- One of two equal fingers with which a robot gripper holds a 63 mm coffee cup round its side.
- Datum: the gripper's centre plane (x = 0) with the jaws open, and the robot's tool face (z = 0).
- Jaw blade: x = 15.5 to 21.5, 20 mm wide, top at z = 127. Its inner side has a channel 8.1 mm wide and 4 deep, open at the top and straight down to z = 113.5.
- In the blade, at z = 120, a 4.5 mm hole in the middle; two 2 mm pins 7 mm either side of it, at z = 116 (y = 7) and z = 124 (y = -7).
- The cup's axis lies across the fingers at z = 192.
- Each jaw closes by up to 10.5 mm. Open, the pair must pass over the cup from its side.
- Grip 30 N; the full cup weighs 0.6 kg.
- Wet, wiped daily. 1,600 a year.

The finger is a bow with a soft lining, whose face has an inner radius of 31.5 mm, the cup's own, so it touches along an arc and centres the cup. The arc's centre lies at x = 9 with the jaws open, so it meets the cup after 9 mm and keeps 1.5 mm of stroke in hand. The bow ends 40° past the cup's middle: far enough to hold it in, while the open tips, lining included, stand 66.3 mm apart and pass the cup.

The stem is 8.5 mm deep and the bow 7.5; both are 8 wide. Just above the root, 30 N at 63.5 mm gives 1,905 / 96 = 20 MPa and bends the finger by about 0.1 mm. 7075 milled from plate and anodised is ample.

The upright cup hangs on friction alone. Bare anodised metal on a wet cup has a friction of 0.1 to 0.2, so two bare fingers at 30 N would carry 6 to 12 N against the full cup's 5.9 N: at the low end nothing is left for the arm's movement, and hot coffee falls. So the bow's metal has an inner radius of 32.5 mm and takes a silicone lining 1 mm thick and 8 wide, bonded with silicone adhesive from the stem's inner face to the tip. At a friction of 0.4 it carries 24 N. Where the bow leaves the stem, 30 N at 35 mm gives 1,050 / 75 = 14 MPa, less than at the root.

At the root a tongue fills the jaw's channel and a pad 20 mm wide lies on the blade. One M4 screw pulls them together and two 2 mm pins fix the position. The pad's inner face is at x = 11, so at full stroke the two fingers still clear each other by 1 mm.

The model, in CadQuery, is the metal finger, without its lining:

```python
"""Finger, placed as with the jaws open. The robot's tool face, z = 0 in the brief, lies at z = 100 here."""

import math
import cadquery as cq

PIN_FIT = 0.02
JAW_X = 15.5
JAW_H = 20
JAW_SCREW_Z = 220
JAW_PIN = (7, 4)
FINGER_X = 11
FINGER_T = 8
FINGER_W = 8.5
FINGER_ROOT = (213.5, 228.5)
BOW_X, CUP_R, CUP_Z, FINGER_SWEEP = 9, 31.5, 292, 130  # open, the tips pass the 63 mm cup; the bows shut on it with 1.5 of stroke in hand
LINING = 1  # silicone, bonded inside the bow; its face has the cup's radius
MILL_R = 3.5
STEM_X = FINGER_X + FINGER_W


def jaw_holes():
    """The finger's screw and its two dowels."""
    return [(k * JAW_PIN[0], JAW_SCREW_Z - k * JAW_PIN[1]) for k in (0, -1, 1)]


def bow_point(r, angle):
    a = math.radians(angle)
    return BOW_X + r * math.cos(a), CUP_Z + r * math.sin(a)


def finger_plan():
    """Root, stem and the bow that goes round the cup; x across the gripper, z along it."""
    tip, inner, outer = FINGER_SWEEP - 90, CUP_R + LINING, CUP_R + FINGER_W
    toe, heel = (math.degrees(math.asin((x - BOW_X) / r)) - 90 for x, r in ((FINGER_X, inner), (STEM_X, outer)))
    corner = bow_point(outer, heel)
    return (
        cq.Workplane("XZ")
        .moveTo(STEM_X, FINGER_ROOT[0])
        .lineTo(FINGER_X, FINGER_ROOT[0])
        .lineTo(*bow_point(inner, toe))
        .threePointArc(bow_point(inner, (toe + tip) / 2), bow_point(inner, tip))
        .lineTo(*bow_point(outer, tip))
        .threePointArc(bow_point(outer, (heel + tip) / 2), corner)
        .close()
        .extrude(FINGER_T / 2, both=True)
        .edges(cq.selectors.NearestToPointSelector((corner[0], 0, corner[1])))
        .fillet(MILL_R)
    )


root = cq.Workplane("XY", origin=(FINGER_X, 0, FINGER_ROOT[0])).box(
    JAW_X - FINGER_X, JAW_H, FINGER_ROOT[1] - FINGER_ROOT[0], centered=(False, True, False)
)
screw, *pins = jaw_holes()
finger = (
    finger_plan()
    .union(root)
    .copyWorkplane(cq.Workplane("YZ", origin=(STEM_X, 0, 0)))
    .pushPoints([screw])
    .hole(4, FINGER_W)
    .pushPoints(pins)
    .hole(2 + PIN_FIT, FINGER_W)
)

result = finger
```
